Design the link between a robot's shoulder and elbow, 1,500 a year. Datum: shoulder axis, x rightward from the robot's middle, arm upright.

It bolts from the right onto two gearbox outputs: at x 132, pilot 150, 18 M16 on 216; and 1,280 higher at x 255, pilot 150, 24 M12 on 250. A balancer's rod eye, 50 wide at x 200, pulls with 60 kN on a 45 mm shaft, 185 behind the axis and 8 below.

It carries four buffers. Two, 60 × 80 × 110 long, sit at x 100, 323 up, and reach 48 past the centreline, the forward one turned 33° on; 150 kN each. Two, 42 × 52 × 60, sit at x 219, 234 below the elbow, and reach 85 fore and aft; 70 kN.

A 36 mm harness enters at the foot, is clamped inside and leaves rightward at the elbow. In motion bending reaches 27 kNm, twist 12 kNm. When a shoulder buffer strikes, bending reaches some 59 kNm: 48 from the buffer and 11 from the balancer.

Bending and twist together call for a closed box, and the harness needs the inside of it. I make it a cored sand casting in ductile iron with 10 mm walls, milled at the gearbox seats and the rod's fork.

The box is 181 to 230 mm wide and about 290 to 395 deep, and leans outward, since the elbow's seat lies 123 mm further right. At its slimmest depth 27 kNm gives about 33 N/mm², bevels ignored. The 59 kNm of a buffer's blow gives 72 there at most, still far below the 250 or so at which ductile iron yields.

Both ends open to the right, so the gearbox screws are driven from outside and the harness gets in and out. Those mouths interrupt the box where the twist passes, so a rounded bead stiffens the upper one and a rib the lower.

The rod's eye sits in a fork with a 56 mm slot, which holds the shaft on both sides. Each pair of buffers shares one raised seat, back to back, with ribs behind it to the side walls.

The part in build123d (millimetres):

```python
"""Lower arm."""

import math
from functools import cache
from typing import NamedTuple
from build123d import *

X, Y, Z, ORIGIN = Vector(1, 0, 0), Vector(0, 1, 0), Vector(0, 0, 1), Vector()
G_EIGHTH, G_QUARTER = 9.73, 13.16
PITCH = {3: 0.5, 4: 0.7, 5: 0.8, 6: 1, 8: 1.25, 10: 1.5, 12: 1.75, 16: 2, 20: 2.5, 24: 3, G_EIGHTH: 0.907, G_QUARTER: 1.337}  # ISO 261, ISO 228
CLEARANCE = {3: 3.4, 4: 4.5, 5: 5.5, 6: 6.6, 8: 9, 10: 11, 12: 13.5, 16: 17.5, 20: 22, 24: 26}  # ISO 273
CAP_HEAD = {3: (5.5, 2.5), 4: (7, 3), 5: (8.5, 4), 6: (10, 5), 8: (13, 6), 10: (16, 8), 12: (18, 10), 16: (24, 14)}  # ISO 4762: head, key
STOCK = 3  # machining allowance on iron castings
LEAD = 1  # lead-in chamfer


def point(axis, height, u=0, v=0):
    """The point at a height along X, Y or Z; u and v are its other two coordinates, in x, y, z order."""
    return Vector(height, u, v) if axis == X else Vector(u, height, v) if axis == Y else Vector(u, v, height)


def polar(radius, angle, centre=(0, 0)):
    return centre[0] + radius * math.cos(math.radians(angle)), centre[1] + radius * math.sin(math.radians(angle))


def ring(diameter, count, start=0, centre=(0, 0), skip=()):
    return [polar(diameter / 2, start + 360 * k / count, centre) for k in range(count) if k not in skip]


def grid(us, vs):
    return [(u, v) for u in us for v in vs]


def oblong(u0, u1, v0, v1, r):
    return [(u1 - r, v0 + r, r), (u1 - r, v1 - r, r), (u0 + r, v1 - r, r), (u0 + r, v0 + r, r)]


def centred(width, height, r, centre=(0, 0)):
    return oblong(centre[0] - width / 2, centre[0] + width / 2, centre[1] - height / 2, centre[1] + height / 2, r)


def grown(circles, by):
    return [(u, v, r + by) for u, v, r in circles]


def on(axis, height, spots=((0, 0),)):
    return [point(axis, height, *spot) for spot in spots]


class Holes(NamedTuple):
    """Like holes that open toward out. Kinds: drill, flat (counterbore, spot face), ream, tap."""
    at: list
    out: Vector
    d: float
    depth: float
    kind: str = "drill"


class Seat(NamedTuple):
    """A milled ring: its floor's middle, its two diameters, the height of the cut, and the wall that fits (bore, spigot); back and under are faced from behind, through the bore or round the rim; a groove lies in a bore."""
    name: str
    at: Vector
    out: Vector
    d: float
    inner: float
    high: float = STOCK
    wall: str = ""


class Rim(NamedTuple):
    """A milled joint face: a band of some width inside an outline."""
    name: str
    axis: Vector
    height: float
    out: Vector
    circles: list
    width: float
    high: float = STOCK


def bore(name, mouth, out, d, depth, stock=STOCK):
    return Seat(name, mouth - out * depth, out, d, d - 2 * stock - 2, depth, "bore")


class Screws(NamedTuple):
    """Like screws: where they cross the joint face, the way to their heads, and the thickness that they clamp."""
    at: list
    out: Vector
    size: int
    length: float
    grip: float

    def heads(self, above=0):
        return [p + self.out * (self.grip + above) for p in self.at]

    def clear(self):
        return Holes(self.heads(), self.out, CLEARANCE[self.size], self.grip + 1)

    def spot(self, depth, d=0):
        return Holes(self.heads(depth), self.out, d or CAP_HEAD[self.size][0] + 2, depth, "flat")

    def tapped(self, through=0):
        return Holes(self.at, self.out, self.size, (through or self.length - self.grip) + 2 * PITCH[self.size], "tap")

    def moved(self, place):
        return self._replace(at=[(place * Pos(p)).position for p in self.at], out=way(place, self.out))


def gauge_seat(at, out):
    """Each joint has one of these on both its links. The zeroing gauge drops into the two when the axis stands at zero."""
    return Holes([at], out, 6, 7, "ream")


def way(place, direction):
    return (place * Pos(direction)).position - place.position


def facing(at, out, across=None):
    """The place whose z points along out and whose x points across."""
    return Plane(origin=at, x_dir=across, z_dir=out).location


class Reducer(NamedTuple):
    """A cycloidal reducer with its main bearings and seal: the case's seating face at z = 0, the output face up."""
    flange_d: float
    flange: float
    spigot: float
    back: float
    nose_d: float
    output_d: float
    height: float
    core: float
    pilot: float
    input_d: float
    ratio: float


class Stop(NamedTuple):
    """An end stop: a damper (wide, high, long) on the lower arm, its place across and its radius, and how far off the middle it meets the lug. The forward one is turned on by spread.

    A lug's outlines at root and tip are in (offset, radius), and on the barrel it runs out to its toe; spans are where it starts, leaves its barrel, and ends; inside the radius clear the reducer has its room. A pocket cores out a thick one.
    """
    block: tuple
    x: float
    radius: float
    face: float
    spread: float
    toe: tuple
    root: list
    tip: list
    spans: tuple
    clear: float
    pocket: tuple = ()

    def screws(self):
        return Screws(on(Z, 0, grid((0,), (-self.block[1] / 4, self.block[1] / 4))), Z, 6, 25, 13)

    def holes(self):
        return [self.screws().spot(self.block[2] - self.screws().grip, 13), self.screws().clear()]

    def turn(self, side):
        return Rot(-self.spread * (side > 0), 0, 0)

    def feet(self, joint):
        return [joint * self.turn(side) * facing(Vector(self.x, side * (self.face - self.block[2]), self.radius), side * Y, X) for side in (-1, 1)]


SHOULDER = (320, 780)  # forward of axis 1, above the mounting face
LOWER_ARM = 1280
REDUCER_2 = Reducer(540, 35, 440, 60, 460, 340, 70, 320, 150, 50, 237)
REDUCER_3 = Reducer(390, 38, 320, 55, 334, 320, 65, 270, 150, 50, 237)
PILOT = 5  # height of the pilot on a reducer's output
REDUCER_2_FACE = 62
TRUNNION = (-480, 745)
LEVER = 185
CRANK = polar(LEVER, math.degrees(math.atan2(TRUNNION[1] - SHOULDER[1], TRUNNION[0] - SHOULDER[0])))
EYE_BEARING = (45, 85, 28)
ARM_FOOT_FACE = REDUCER_2_FACE + REDUCER_2.height
REDUCER_3_FACE = 190
ARM_HEAD_FACE = REDUCER_3_FACE + REDUCER_3.height
ARM_PARTING, ARM_WALL = 300, 10
ARM = [(0, 150, 358, -199, 196), (256, 172, 386, -136, 224), (512, 183, 413, -93, 211), (768, 212, 433, -104, 187), (1024, 254, 445, -152, 172), (1280, 266, 447, -175, 176)]  # z, x0, x1, y0, y1
FOOT_HUB = [(0, 140), (212, 140, 20), (218, ARM_PARTING), (215, 392), (0, 392)]
HEAD_HUB = [(0, 258), (192, 258, 4), (194, ARM_PARTING), (190, 452), (0, 452)]
FOOT_FLANGE = [(72, ARM_FOOT_FACE - STOCK), (172, ARM_FOOT_FACE - STOCK), (176, 142), (176, 163), (72, 163)]
HEAD_FLANGE = [(72, ARM_HEAD_FACE - STOCK), (164, ARM_HEAD_FACE - STOCK), (178, 264), (178, 287), (72, 287)]
FOOT_POCKET = [(0, 162), (190, 162, 14), (194, 460), (0, 460)]
HEAD_POCKET = [(0, 282), (168, 282), (171, 470), (0, 470)]
SCOOPS = [(Vector(335, 0, 0), Vector(1, 0, -0.24)), (Vector(383, 0, LOWER_ARM), Vector(1, -0.12, 0.28))]  # the slanted mouths of the two hubs
HEAD_MOUTH = [(0, LOWER_ARM, 166), (-40, 1118, 68)]
MOUTH_BEAD = (32, 28, 10)  # wide, deep, and rounded for the harness: it runs round the inside of the upper mouth, where the waist's twist passes
FOOT_BEAD, FOOT_WINDOW = [(180, 150), (214, 150), (206, 392), (180, 392)], oblong(186, 346, -138, 182, 60)  # the hub's wall runs on as a rib round the way into the arm
WINDOW_FLARE, FLARE_ANGLE = oblong(189, 343, -70, 70, 60), 45  # leaves the rib's front end blunt
EYE_LUG = [(-150, -85, 28), (-150, 80, 28), (*CRANK, 60)]
EYE_SLOT = [(-118, -230, 12), (-135, 122, 12), (-270, 122, 12), (-270, -230, 12)]
FORK = (134, 172, 228, 280)  # faces of the two ears for the rod's eye
FRONT_SHAFT_FLOOR = 160
FRONT_SHAFT_SCREW = Screws(on(X, FRONT_SHAFT_FLOOR, [CRANK]), X, 16, 70, 46)
SPACER_SEAT = 56
OUTPUT_2_AT = facing(X * REDUCER_2_FACE, X, Y)
OUTPUT_2_SCREWS = Screws(on(Z, REDUCER_2.height, ring(216, 18, 10)), Z, 16, 50, 28)
OUTPUT_3_AT = facing(Vector(REDUCER_3_FACE, 0, LOWER_ARM), X, Y)
OUTPUT_3_SCREWS = Screws(on(Z, REDUCER_3.height, ring(250, 24, 7.5)), Z, 12, 55, 30)
ARM_JACKING = [Holes(on(X, ARM_FOOT_FACE, ring(280, 2, 90)), -X, 10, 34, "tap"), Holes(on(X, ARM_HEAD_FACE, ring(190, 2, 0, (0, LOWER_ARM))), -X, 10, 35, "tap")]
DRESS_THREAD = Holes([Vector(373, -154, 1128)], -Y, 12, 16, "tap")  # for a hose bracket
SHOULDER_STOP = Stop((60, 80, 110), 100, 323, 48, 33, (-30, 270, 10), [(58, 262, 10), (205, 185, 10), (112, 326, 20), (58, 354, 10)],
                     [(58, 270, 10), (104, 255, 10), (74, 338, 20), (58, 354, 10)], (6, REDUCER_2_FACE, 130), 283, [(80, 290, 9), (132, 268, 9), (104, 314, 9), (80, 322, 9)])  # from the toe on: the two lugs on the robot's frame that these dampers meet
ELBOW_STOP = Stop((42, 52, 60), 219, 234, 85, 0, (50, 178, 8), [(93, 160, 8), (145, 122, 8), (110, 231, 16), (93, 248, 8)],
                  [(93, 168, 8), (114, 155, 8), (104, 234, 16), (93, 248, 8)], (120, REDUCER_3_FACE, 240), 208)  # its lugs
DAMPERS = {"Shoulder damper": (SHOULDER_STOP, SHOULDER_STOP.feet(Location())), "Damper": (ELBOW_STOP, ELBOW_STOP.feet(Pos(0, 0, LOWER_ARM) * Rot(180, 0, 0)))}
DAMPER_ROOTS = (182, 265)  # the two seats flare out into the arm's inner wall there
DAMPER_RIBS, DAMPER_RIB = [(280, 245), (346, 245), (1046, 295)], 12  # z, and x of the edge: they tie each seat to the side walls


class Clamp(NamedTuple):
    """A rubber-lined block clamp: foot on z = 0, the cable along x. A tapped one is screwed from outside, through the wall."""
    bore: float
    centre: float
    tapped: bool = False

    def size(self):
        return 40 if self.bore > 30 else 30 if self.bore > 22 else 20

    def height(self):
        return self.centre + self.size() / 2 + 5

    def screws(self):
        spots = on(Z, 0, grid((0,), (-self.size() / 2 - 7, self.size() / 2 + 7)))
        return Screws(spots, -Z, 6, 30, 18) if self.tapped else Screws(spots, Z, 6, 5 * math.ceil((self.height() + 6) / 5), self.height())


ARM_CLAMP = Clamp(36, 45, True)
ELBOW_CLAMP = Clamp(36, 55)
ARM_CLAMP_AT = facing(Vector(386, 55, 420), -X, Z)
ELBOW_CLAMP_AT = facing(Vector(HEAD_FLANGE[-1][1] + 1, -18, 1110), X, Z)  # in the upper mouth: the harness leaves it across axis 3
CUT = Mode.SUBTRACT


def outline(circles, axis=Z, height=0):
    """The face inside the circles and their tangents."""
    normals = [math.atan2(b[1] - a[1], b[0] - a[0]) - math.acos((a[2] - b[2]) / math.dist(a[:2], b[:2])) for a, b in zip(circles, circles[1:] + circles[:1])]
    rim = lambda c, angle: point(axis, height, c[0] + c[2] * math.cos(angle), c[1] + c[2] * math.sin(angle))
    edges = []
    for k, circle in enumerate(circles):
        start, end = normals[k - 1], normals[k]
        sweep = (end - start) % math.tau - (math.tau if circle[2] < 0 else 0)
        edges += [Edge.make_three_point_arc(rim(circle, start), rim(circle, start + sweep / 2), rim(circle, end)), Edge.make_line(rim(circle, end), rim(circles[(k + 1) % len(circles)], end))]
    return Face(Wire(edges))


def polygon(corners):
    """The face inside corners (u, v) or (u, v, fillet)."""
    face = Face(Wire.make_polygon([corner[:2] for corner in corners]))
    for corner in corners:
        if len(corner) == 3:
            face = face.fillet_2d(corner[2], [face.vertices().sort_by_distance((*corner[:2], 0))[0]])
    return face


def stepped(steps):
    """The profile of a shaft from its steps (diameter, from)."""
    return [(0, steps[0][1]), *[corner for (d, a), (_, b) in zip(steps, steps[1:]) for corner in ((d / 2, a), (d / 2, b))], (0, steps[-1][1])]


def revolved(profile, axis=Z, spot=(0, 0), mode=Mode.ADD):
    centre, across = point(axis, 0, *spot), Z if axis != Z else Y
    revolve(Plane(centre, across, across.cross(axis)) * polygon(profile), Axis(centre, axis), mode=mode)


def extruded(circles, axis, start, end, draft=0, edge=0, both=False, place=Location(), mode=Mode.ADD):
    """The outline from start to end, narrowing by the draft, with the far edge (or both) rounded."""
    face, along = outline(circles, axis, start), axis * (end - start)
    if draft:
        solid = Solid.make_loft([face.outer_wire(), outline(grown(circles, -along.length * math.tan(math.radians(draft))), axis, end).outer_wire()], ruled=True)
    else:
        solid = Solid.extrude(face, along)
    if edge:
        ends = solid.edges().group_by(Axis(ORIGIN, along))
        solid = solid.fillet(edge, ends[-1] + ends[0] if both else ends[-1])
    add(place * solid, mode=mode)


def boss(d, axis, start, end, spot=(0, 0), edge=0, mode=Mode.ADD):
    revolved([(0, start), (d / 2, start), (d / 2, end, edge) if edge else (d / 2, end), (0, end)], axis, spot, mode)


def lofted(sections, mode=Mode.ADD):
    """A smooth body through level outlines (z, circles)."""
    add(Solid.make_loft([outline(circles, Z, z).outer_wire() for z, circles in sections]), mode=mode)


def pilot_hole(holes):
    """The drill that goes first: its diameter, and its depth to the shoulder."""
    if holes.kind == "tap":
        return round(holes.d - PITCH[holes.d] + 0.01, 1), holes.depth + 2 * PITCH[holes.d]
    return (holes.d - 0.3, holes.depth + 0.2) if holes.kind == "ream" else (holes.d, holes.depth)


def drilled(*patterns):
    tools = []
    for holes in patterns:
        d, depth = pilot_hole(holes)
        wide = [(holes.d / 2, 0), (holes.d / 2, -holes.depth), (d / 2, -holes.depth)] if d < holes.d else [(d / 2, 0)]
        tip = depth + (0 if holes.kind == "flat" else 0.3 * d)
        tool = Solid.revolve(Plane.XZ * polygon([(0, 0), *wide, (d / 2, -depth), (0, -tip)]), 360, Axis.Z)
        tools += [facing(p, holes.out) * tool for p in holes.at]
    if tools:
        add(tools, mode=CUT)


def seat_profile(seat):
    """What the mill takes for a seat, with the lead-in of a bore."""
    r, inner = seat.d / 2, max(seat.inner, 0) / 2
    mouth = [(r, seat.high - LEAD), (r + LEAD, seat.high)] if seat.wall == "bore" else [(r, seat.high)]
    return [(inner, 0), (r, 0), *mouth, (inner, seat.high)]


def milled(*cuts):
    add([Solid.extrude(outline(grown(cut.circles, 3), cut.axis, cut.height), cut.out * cut.high) if isinstance(cut, Rim)
         else facing(cut.at, cut.out) * Solid.revolve(Plane.XZ * polygon(seat_profile(cut)), 360, Axis.Z) for cut in cuts], mode=CUT)


def output_seat(name, reducer, place, high=STOCK):
    at, out = (place * Pos(0, 0, reducer.height)).position, way(place, -Z)
    return [Seat(f"{name} face", at, out, reducer.output_d + 18, reducer.pilot - 8, high), bore(f"{name} bore", at, out, reducer.pilot, PILOT + 2)]


def clamp_pad(clamp, place, depth):
    extruded(centred(36, clamp.size() + 34, 8), Z, 0, -depth, edge=3 * clamp.tapped, place=place)


def clamp_holes(clamp, place):
    screws = clamp.screws().moved(place)
    return [screws.spot(6), screws.clear()] if clamp.tapped else [screws.tapped()]


def arm_sections(inset=0):
    """Six-sided sections, widest at the parting, bevelled toward the outer face."""
    sections = []
    for z, x0, x1, y0, y1 in ARM:
        bevel, draft = 45 + (x1 - 45 - ARM_PARTING) / 4, 22 + (ARM_PARTING - x0) / 25
        circles = [(x1 - 45, y0 + bevel, 45), (x1 - 45, y1 - bevel, 45), (ARM_PARTING, y1 - 30, 30), (x0 + 22, y1 - draft, 22), (x0 + 22, y0 + draft, 22), (ARM_PARTING, y0 + 30, 30)]
        sections.append((z, grown(circles, -inset)))
    return sections


def scoop(at, normal, mode):
    with Locations(facing(at, normal, Y - normal * normal.Y / normal.dot(normal))):
        Box(600, 600, 200, align=(Align.CENTER, Align.CENTER, Align.MIN), mode=mode)


def damper_seat(stop, feet, corner=6):
    """The outline of the block that carries two dampers back to back."""
    spots = [(foot * Pos(0, end * stop.block[1] / 2, -corner)).position for foot in feet for end in (1, -1)]
    return [(p.Y, p.Z, corner) for p in spots]


def arm_room():
    """The hollow of the lower arm, which leaves a bead at each end, and ribs behind the dampers."""
    (at, normal), (width, depth, radius) = SCOOPS[1], MOUTH_BEAD
    with BuildPart() as beads:
        extruded(grown(HEAD_MOUTH, width), X, ARM_HEAD_FACE, HEAD_POCKET[-1][1])
        extruded(grown(HEAD_MOUTH, -1), X, ARM_HEAD_FACE, HEAD_POCKET[-1][1], mode=CUT)
        scoop(at - X * depth, normal, Mode.INTERSECT)
        fillet(beads.faces().filter_by(Plane(ORIGIN, z_dir=normal)).edges(), radius)
        revolved(FOOT_BEAD, X)
        extruded(FOOT_WINDOW, Z, 0, ARM[1][0], mode=CUT)
        extruded(WINDOW_FLARE, Z, 0, 240, place=Rot(-FLARE_ANGLE, 0, 0), mode=CUT)
        for z, edge in DAMPER_RIBS:
            extruded(oblong(ARM_FOOT_FACE, edge, z - DAMPER_RIB / 2, z + DAMPER_RIB / 2, 5), Y, -250, 250)
    with BuildPart() as room:
        lofted(arm_sections(ARM_WALL))
        add(beads.part, mode=CUT)
    return room.part


@cache
def lower_arm_casting():
    head, room = (0, LOWER_ARM), arm_room()
    with BuildPart() as arm:
        lofted(arm_sections())
        revolved(FOOT_HUB, X)
        revolved(HEAD_HUB, X, head)
        for (stop, feet), root in zip(DAMPERS.values(), DAMPER_ROOTS):
            flare = root - stop.x - stop.block[0] / 2 - STOCK
            extruded(damper_seat(stop, feet), X, root - flare, stop.x - stop.block[0] / 2, edge=2)
            extruded(grown(damper_seat(stop, feet), flare), X, root, root - flare, draft=45)
        for at, normal in SCOOPS:
            scoop(at, normal, CUT)
        extruded(HEAD_MOUTH, X, ARM_PARTING, HEAD_POCKET[-1][1], mode=CUT)
        revolved(FOOT_POCKET, X, mode=CUT)
        revolved(HEAD_POCKET, X, head, CUT)
        add(room, mode=CUT)
        revolved(FOOT_FLANGE, X)
        revolved(HEAD_FLANGE, X, head)
        for spot in ((0, 0), head):
            boss(REDUCER_2.pilot - 2 * STOCK, X, 120, 310, spot, mode=CUT)
        extruded(EYE_LUG, X, FORK[0], FORK[3], edge=6, both=True)
        extruded(EYE_SLOT, X, FORK[1], FORK[2], mode=CUT)
        boss(SPACER_SEAT - STOCK, X, FORK[0], FORK[1] + STOCK, CRANK)
        revolved(stepped([(48, FORK[2]), (88, FORK[3]), (0, FOOT_HUB[-1][1])]), X, CRANK, CUT)
        clamp_pad(ARM_CLAMP, ARM_CLAMP_AT, 23)
        clamp_pad(ELBOW_CLAMP, ELBOW_CLAMP_AT, 23)
    return arm.part


ARM_INSIDE = [*output_seat("reducer 2", REDUCER_2, OUTPUT_2_AT), *output_seat("reducer 3", REDUCER_3, OUTPUT_3_AT)]
ARM_OUTSIDE = [bore("outer ear", point(X, FORK[3], *CRANK), X, 54, FORK[3] - FORK[2] + 1)]
INNER_EAR = Holes(on(X, FORK[1] + STOCK, [CRANK]), X, EYE_BEARING[0], FORK[1] + STOCK - FRONT_SHAFT_FLOOR, "flat")
SPACER_FACE = Seat("seat of the spacer", point(X, FORK[1], *CRANK), X, SPACER_SEAT, 0)
ARM_HOLES = [*[holes for screws in (OUTPUT_2_SCREWS.moved(OUTPUT_2_AT), OUTPUT_3_SCREWS.moved(OUTPUT_3_AT)) for holes in (screws.spot(14), screws.clear())],
             FRONT_SHAFT_SCREW.tapped(FRONT_SHAFT_FLOOR - FORK[0]), *ARM_JACKING, DRESS_THREAD,
             gauge_seat(Vector(175, 213.5, 0), Y), gauge_seat(Vector(310, -194, LOWER_ARM), -Y),
             *[stop.screws().moved(foot).tapped() for stop, feet in DAMPERS.values() for foot in feet], *clamp_holes(ARM_CLAMP, ARM_CLAMP_AT), *clamp_holes(ELBOW_CLAMP, ELBOW_CLAMP_AT)]

with BuildPart() as arm:
    add(lower_arm_casting())
    milled(*ARM_INSIDE, *ARM_OUTSIDE, SPACER_FACE)
    drilled(INNER_EAR, *ARM_HOLES)

result = arm.part
```
